Two leads, 9 and 6 mm thick, climb from a robot's turret to its shoulder motor. They need a hold on the way so that they don't chafe or tug at the motor's sockets when the turret swings.

The turret offers a vertical machined pad with two M5 threads, 28 mm apart on a level line. Take the middle between them as the datum. The leads pass close to the pad's plane, on the turret's side, and should be held at two heights between 50 and 120 mm above the datum. Fitters must be able to free them with hand tools.

Somebody will pull on the leads: allow 100 N square to the pad at the upper hold. The hall is dry and dusty. 1,000 are needed each year.

A flat strip standing up from the pad reaches both holding points, so nothing has to be bent. It is laser-cut from S235 and zinc-plated.

The strip is 50 x 140 mm and 5 mm thick. The pull of 100 N at the upper slots, 108 mm above the screws, makes 10.8 N m. Across the screw holes 39 mm of width remains, so the stress is 10,800 / 162 = 67 MPa, well inside what S235 bears.

Cable ties hold the leads, since a fitter can cut and renew them. They pass through two pairs of slots at 66 and 108 mm. Each pair leaves 25 mm of strip between its slots, enough for both leads side by side (15 mm). The slots are 5 x 20 mm, so a tie can settle where the leads want to lie. Corners have a 4 mm radius, and the edges are tumbled to spare the leads.

CAD program (build123d, mm):

```python
"""Lead bracket. The origin is the datum between the screws, on the pad's face; -Y points up."""

import math
from build123d import *

def polar(radius, angle, x=0, y=0):
    return x + radius * math.cos(math.radians(angle)), y + radius * math.sin(math.radians(angle))


def grid(xs, ys, angle=0):
    return [polar(y, angle + 90, *polar(x, angle)) for x in xs for y in ys]


def corners(*points):
    """An outline is a ring of circles (x, y, r), anticlockwise, joined by tangents; r < 0 is hollow. This gives it from corners and their radii."""
    circles = []
    for k, (x, y, r) in enumerate(points):
        a, b = ((Vector(*p[:2]) - Vector(x, y)).normalized() for p in (points[k - 1], points[(k + 1) % len(points)]))
        centre = Vector(x, y) + (a + b) * (r / abs(a.cross(b).Z))
        circles.append((centre.X, centre.Y, math.copysign(r, b.cross(a).Z)))
    return circles


def oblong(x0, x1, y0, y1, r):
    return corners((x0, y0, r), (x1, y0, r), (x1, y1, r), (x0, y1, r))


def normals(outline):
    """The outward direction, in degrees, of the tangent that leaves each circle."""
    return [math.degrees(math.atan2(b[1] - a[1], b[0] - a[0]) - math.acos((a[2] - b[2]) / math.dist(a[:2], b[:2])))
            for a, b in zip(outline, outline[1:] + outline[:1])]


CLEAR = {3: 3.4, 4: 4.5, 5: 5.5, 6: 6.6, 8: 9, 10: 11, 12: 13.5, 16: 18}
BRACKET_SCREWS = [(-14, 0), (14, 0)]
LEAD_BRACKET, LEAD_BRACKET_T = oblong(-25, 25, -130, 10, 4), 5
TIE_SLOTS = grid((-15, 15), (-108, -66))


def arcs(outline):
    """Each circle of an outline with the direction where its arc starts, and its sweep."""
    ways = normals(outline)
    return [(x, y, r, ways[k - 1], (ways[k] - ways[k - 1]) % math.copysign(360, r)) for k, (x, y, r) in enumerate(outline)]


def sketch(outline, inset=0):
    spans = [[polar(r - inset, start + sweep * f, x, y) for f in (0, 0.5, 1)] for x, y, r, start, sweep in arcs(outline)]
    with BuildSketch() as flat:
        with BuildLine():
            for k, span in enumerate(spans):
                Line(spans[k - 1][2], span[0])
                ThreePointArc(*span)
        make_face()
    return flat.face()


def pierce(d, points):
    with Locations(*points):
        Hole(d / 2)


with BuildPart() as bracket:
    extrude(sketch(LEAD_BRACKET), LEAD_BRACKET_T)
    with BuildSketch(), Locations(*TIE_SLOTS):
        SlotOverall(20, 5, rotation=90)
    extrude(amount=LEAD_BRACKET_T, mode=Mode.SUBTRACT)
    pierce(CLEAR[5], BRACKET_SCREWS)

result = bracket.part
```
